A robotic lawn mower's blade motor moves up and down through an opening in the sealed chassis. This part closes the opening. Datum: the motor's axis, z from the ground at the highest cut; sizes in mm.

- Chassis collar: bore 110, outside 117, top at z 130. A clamp ring ends at z 131.4; its screw bosses begin at diameter 119.
- Moving end: a metal flange at z 100, round a 58.6 shoulder. The motor's cup above it ends at z 101.4, with a groove 62 to 66.8 in diameter and 1.3 deep.
- The cup, up to 75.4 in diameter at the lowest cut, rises through the middle.
- Travel from here: 50 down and 10 up.
- The deck sinks by its own 18 N; at the lowest cut the part may hold back 6 N.
- Water jets, flying grass, heat and cold outdoors, to IP66.
- 30,000 a year.

The space between the clamped ends is 30 mm as drawn, 80 mm at the lowest cut and 20 mm when the deck floats up. Flat rubber would have to stretch, so I fold it. Five deep outward folds give ten walls, eight of which run about 18 mm in and out. At the lowest cut each has to span only about 8 mm in height, so the folds open and are never taut.

The wall is 0.8 mm, thin enough that I expect about 4 N of pull at full travel, still to be tested. Outside, the four lower folds are about 108 mm across, clear of the 110 mm bore. The top fold sits inside that bore, and with its middle line at radius 55.4, like the others, it would be 109.7 mm across. That would leave under 0.2 mm a side, less than rubber can be moulded to, so it could rub there each time the deck floats up. I therefore draw this fold's middle line at radius 54.4, which makes it about 108 mm across too and leaves 1 mm a side. Inside they leave about 78 mm for the cup.

Both ends are flat lips of 1.7 mm, squeezed to 1.4 mm. The lower one also has a bead that locks into the cup's groove, so it cannot creep out.

EPDM stands weather and cold. It is compression moulded round a mandrel, from which the soft folds are stripped.

The part in CadQuery (millimetres):

```python
"""Bellows."""

import math
import cadquery as cq

WALL = 3
SHIELD_Z = 94
CUP_FOOT = 101.4
COLLAR_R = 55
COLLAR_TOP = 130


def contour(points):
    """The closed outline through the corners."""
    spots = [cq.Vector(p[0], p[1]) for p in points]
    outline = cq.Workplane("XZ").moveTo(spots[0].x, spots[0].y)
    for k, p in enumerate(spots[1:], 1):
        if len(points[k]) < 3 or not points[k][2]:
            outline = outline.lineTo(p.x, p.y)
            continue
        a, b = (p - spots[k - 1]).normalized(), (spots[(k + 1) % len(spots)] - p).normalized()
        turn = math.atan2(a.cross(b).z, a.dot(b))
        r = points[k][2]
        run = r * math.tan(abs(turn) / 2)
        start, end = p - a * run, p + b * run
        middle = p + (b - a).normalized() * (r / math.cos(turn / 2) - r)
        outline = outline.lineTo(start.x, start.y).threePointArc((middle.x, middle.y), (end.x, end.y))
    return outline.close()


LIP_SEAT = SHIELD_Z + 2 * WALL
LIP_T = 1.7
LIP_BEAD = (31, 33.4, 1.3)
BELLOWS_T, BELLOWS_R, BELLOWS_FOLDS = 0.8, (37.4, 55.4), 5  # about 4 N should stretch it to the lowest cut, still to be tested; the deck weighs 18 N
TOP_FOLD_R = 54.4  # 1 mm less than the other folds, to stay clear of the collar's bore


def bellows_line():
    """The middle of its wall, from the cup's foot up to the collar."""
    low, high = LIP_SEAT + LIP_T / 2, COLLAR_TOP + LIP_T / 2
    step = (high - low - 3) / (2 * BELLOWS_FOLDS - 1)
    folds = [(BELLOWS_R[1 - k % 2], low + 2.6 + step * k) for k in range(2 * BELLOWS_FOLDS - 1)]
    folds[-1] = (TOP_FOLD_R, folds[-1][1])
    return [(29.8, low), (42, low)] + folds + [(44, high), (COLLAR_R + 4, high)]


def bellows_side(way):
    """Its inside (1) with the bead, or its outside (-1); the folds are round outside."""
    line, out = [cq.Vector(*p) for p in bellows_line()], []
    for k, p in enumerate(line):
        a, b = ((line[j + 1] - line[j]).normalized() if 0 <= j < len(line) - 1 else cq.Vector(1, 0) for j in (k - 1, k))
        lip = k in (0, 1, len(line) - 2, len(line) - 1)
        p = p + cq.Vector(-a.y - b.y, a.x + b.x) * (way * (LIP_T if lip else BELLOWS_T) / 2 / (1 + a.dot(b)))
        out.append((p.x, p.y, BELLOWS_T * (k > 1 and way * a.cross(b).z < -1e-6)))
    (inner, outer, high), z = LIP_BEAD, out[0][1]
    return out[:1] + [(inner, z), (inner + 0.2, CUP_FOOT + high), (outer - 0.2, CUP_FOOT + high), (outer, z)] * (way > 0) + out[1:]


bellows = contour(bellows_side(-1) + bellows_side(1)[::-1]).revolve(360, (0, 0, 0), (0, 1, 0))

result = bellows
```
